This swinging arm carries the right wheel's motor and reducer. Origin: axle line at the arm's inner face; x forward, y down, z toward the wheel.

- Motor, inside: 69.96 mm pilot, 6 mm long; four M6 screws on a 120 mm circle at 45°.
- Reducer, outside: 108 mm gear ring from z = 11 to 23, then a 107.9 mm flange, threaded for eight M6 on a 94 mm circle, the first at 22.5°; 5 mm dowel at x = 47. The joint holds grease.
- Pivot sleeve at x = −91: 39.96 mm spigot ending at z = 24, 74 mm flange on the inner face, six M8 on a 60 mm circle, 48 mm washer on its end.
- Shock pin, 12 mm, at x = 105, y = 37.5.

The wheel pushes up 4.9 kN at z = 56. The shock pushes down 2.3 kN, 3.9 kN at its stop, at z = −12.5. The wheel starts at z = 29; the floor is at y = 90. Dusty floors. 200 a year.

Everything bolts to one plate from two sides, so I mill it from 6061. At 27 mm thick it clears the wheel by 2 mm.

A 108 mm bore, 16 mm deep, takes the gear ring and centres the reducer's flange. The 11 mm web left behind it has the 70 mm motor bore and an O-ring groove for the grease. Counterbores 6.5 mm deep sink the reducer screws under the motor and leave 4.5 mm beneath their heads.

The wheel tips the arm with 4.9 × 56 + 2.3 × 12.5 = 303 N m. The six M8 threads are therefore 17.5 mm deep, and the tail's 39 mm radius backs the whole sleeve flange. A recess 3 mm deep brings the outer face down to the sleeve's end for the washer.

The nose has a 13 mm radius, which leaves 7 mm round the shock pin. The pin uses the full thickness because its load hangs off one side.

CAD program (CadQuery, mm):

```python
"""Right arm."""

import math
import cadquery as cq


def circle_of(pitch_d, count, first=0):
    """Evenly spaced places on a pitch circle."""
    turns = [math.radians(first + 360 * k / count) for k in range(count)]
    return [(pitch_d / 2 * math.cos(t), pitch_d / 2 * math.sin(t)) for t in turns]


LEAD = 0.5  # lead-in chamfer of bores and spigots
EDGE = 0.3  # lead-in chamfer of small holes and pins, and broken edges
DOWEL_PRESS = 0.02
PITCH = {2.5: 0.45, 3: 0.5, 4: 0.7, 5: 0.8, 6: 1, 8: 1.25}  # ISO 261 coarse
TAP_DRILL = {2.5: 2.05, 3: 2.5, 4: 3.3, 5: 4.2, 6: 5, 8: 6.8}
CLEAR = {2.5: 2.9, 3: 3.4, 4: 4.5, 5: 5.5, 6: 6.6, 8: 9}  # ISO 273 medium
COUNTERBORE = {3: (6, 3.5), 4: (8, 4.5), 6: (11, 6.5), 8: (14, 8.5)}  # for ISO 4762: across, deep
CORD, CORD_GROOVE_W, CORD_GROOVE_DEPTH = 1.5, 2, 1.25  # static O-rings, squeezed 17%
MOTOR_SCREWS = circle_of(120, 4, 45)  # M6
MOTOR_PILOT_D = 70
ARM_T = 27
ARM_H = 120
ARM_R = 10
ARM_EDGE = 2
ARM_BLEND = 10
NOSE, NOSE_R, NOSE_RISE = (105, 37.5), 13, 3  # the shock's pin, ahead of and under the axle; the slope of the nose's back
PIVOT_REACH, TAIL_R = 91, 39
ARM_WEB, MOTOR_TAP, WASHER_SEAT_D, WASHER_SEAT = 11, 16, 49, 3
RING_D = 108
RING_SCREWS = circle_of(94, 8, 22.5)
RING_DOWEL = (47, 0)
RING_DOWEL_D = 5
FACE_RING_BORE = 79
EYE_PIN_D = 12
SLEEVE_SEAT_D = 40
SLEEVE_SCREWS = circle_of(60, 6)
SLEEVE_TAP = 17.5


def polar(centre, r, angle):
    return (centre[0] + r * math.cos(angle), centre[1] + r * math.sin(angle))


def rim(spot, z):
    """Selects the round edge centred on a spot at height z."""
    return cq.selectors.NearestToPointSelector((spot[0], spot[1], z))


def tapped(body, face, spots, size, depth):
    """Blind threads, drilled three pitches deeper."""
    return (
        body.copyWorkplane(face)
        .pushPoints(spots).hole(size, depth)
        .pushPoints(spots).hole(TAP_DRILL[size], depth + 3 * PITCH[size])
    )


CENTRE = (0, 0)
PIVOT = (-PIVOT_REACH, 0)
SLEEVE_HOLES = [(x - PIVOT_REACH, y) for x, y in SLEEVE_SCREWS]


def arm_outline():
    """The right arm's: y points down."""
    half, (nose_x, nose_y) = ARM_H / 2, NOSE
    flat = half - ARM_R
    corner = (flat, flat)
    diagonal = ARM_R * math.sqrt(0.5)
    back_turn = math.radians(NOSE_RISE - 90)
    back = polar(NOSE, NOSE_R, back_turn)
    back_foot = back[1] - (back[0] - half) * math.tan(math.radians(NOSE_RISE))
    to_corner = (flat - nose_x, flat - nose_y)
    under_turn = math.atan2(to_corner[1], to_corner[0]) - math.acos((NOSE_R - ARM_R) / math.hypot(*to_corner))
    return (
        cq.Workplane("XY")
        .moveTo(-flat, -half)
        .lineTo(flat, -half)
        .threePointArc((flat + diagonal, -flat - diagonal), (half, -flat))
        .lineTo(half, back_foot)
        .lineTo(*back)
        .threePointArc(polar(NOSE, NOSE_R, (back_turn + under_turn) / 2), polar(NOSE, NOSE_R, under_turn))
        .lineTo(*polar(corner, ARM_R, under_turn))
        .threePointArc(polar(corner, ARM_R, (under_turn + math.pi / 2) / 2), (flat, half))
        .lineTo(-flat, half)
        .threePointArc((-flat - diagonal, flat + diagonal), (-half, flat))
        .lineTo(-half, TAIL_R)
        .lineTo(-PIVOT_REACH, TAIL_R)
        .threePointArc((-PIVOT_REACH - TAIL_R, 0), (-PIVOT_REACH, -TAIL_R))
        .lineTo(-half, -TAIL_R)
        .lineTo(-half, -flat)
        .threePointArc((-flat - diagonal, -flat - diagonal), (-flat, -half))
        .close()
    )


outer = cq.Workplane("XY", origin=(0, 0, ARM_T))
web = cq.Workplane("XY", origin=(0, 0, ARM_WEB))
inner = cq.Workplane(cq.Plane((0, 0, 0), (1, 0, 0), (0, 0, -1)))

arm = arm_outline().extrude(ARM_T)
arm = (
    arm.edges("|Z")
    .filter(lambda e: abs(abs(e.Center().x) - ARM_H / 2) < 0.01 and abs(e.Center().y) < ARM_H / 2 - ARM_R - 1)
    .fillet(ARM_BLEND)
)
arm = arm.faces("|Z").edges().fillet(ARM_EDGE)

# the motor's seat and the ring's
arm = (
    arm.copyWorkplane(outer).pushPoints([CENTRE]).hole(RING_D, ARM_T - ARM_WEB)
    .edges(rim(CENTRE, ARM_T)).chamfer(LEAD)
)
arm = (
    arm.copyWorkplane(inner).pushPoints([CENTRE]).hole(MOTOR_PILOT_D, ARM_WEB)
    .edges(rim(CENTRE, 0)).chamfer(1)
)
arm = arm.copyWorkplane(inner).pushPoints(RING_SCREWS).cboreHole(CLEAR[6], *COUNTERBORE[6], ARM_WEB)
arm = (
    arm.copyWorkplane(web).pushPoints([RING_DOWEL]).hole(RING_DOWEL_D - DOWEL_PRESS, ARM_WEB)
    .edges(rim(RING_DOWEL, ARM_WEB)).chamfer(EDGE)
)

# the groove of an O-ring
arm = (
    arm.copyWorkplane(web)
    .circle((FACE_RING_BORE + CORD + CORD_GROOVE_W) / 2)
    .circle((FACE_RING_BORE + CORD - CORD_GROOVE_W) / 2)
    .cutBlind(-CORD_GROOVE_DEPTH)
)
arm = tapped(arm, inner, MOTOR_SCREWS, 6, MOTOR_TAP)

# the shock's pin
arm = arm.copyWorkplane(outer).pushPoints([NOSE]).hole(EYE_PIN_D, ARM_T)
arm = arm.edges(rim(NOSE, ARM_T)).chamfer(LEAD)
arm = arm.edges(rim(NOSE, 0)).chamfer(LEAD)

# the pivot
arm = (
    arm.copyWorkplane(inner).pushPoints([PIVOT]).hole(SLEEVE_SEAT_D, ARM_T)
    .edges(rim(PIVOT, 0)).chamfer(LEAD)
)
arm = tapped(arm, inner, SLEEVE_HOLES, 8, SLEEVE_TAP)
arm = arm.copyWorkplane(outer).pushPoints([PIVOT]).hole(WASHER_SEAT_D, WASHER_SEAT)

result = arm
```
